Three of these squeeze a soft silicone tube against a curved race in a slow pump, and 300 are needed a year. Each turns on a hardened steel pin of 2.02 mm, set 6 mm from the rotor's axis, in a groove 3.3 mm wide with a 6.4 mm hub at its bottom. The race has a radius of 9.25 mm about the same axis, and the tube must be flattened to 0.75 mm between the two. The flattened tube is about 2.1 mm wide and pushes back with about 6 N. The rotor makes a tenth of a turn a minute, day and night, and nobody will oil it.

Race, pin circle and gap give the diameter: 2 x (9.25 - 0.75 - 6) = 5 mm. That leaves 0.3 mm to the hub.

Acetal runs dry on hardened steel, and the load is light: 6 N / (2.02 x 3) is 1 MPa on the pin. A ball bearing would gain nothing at this speed. The roller is turned, reamed and parted off from rod in one chucking, so bore and outside run true to each other and the gap stays the same all round.

The bore is 2.06 mm. Its 0.04 mm of play lets the roller turn freely, and opens the gap by only half that. A length of 3 mm covers the flattened tube with room on both sides and leaves 0.15 mm to each wall of the groove.

The part in FreeCAD (millimetres):

```python
"""Roller."""

import FreeCAD as App
import Part
from FreeCAD import Vector

ROLLER_D = 5
ROLLER_L = 3
ROLLER_BORE = 2.06

roller = Part.makeCylinder(ROLLER_D / 2, ROLLER_L)
bore = Part.makeCylinder(ROLLER_BORE / 2, ROLLER_L)

result = roller.cut(bore)
Part.show(result)
```
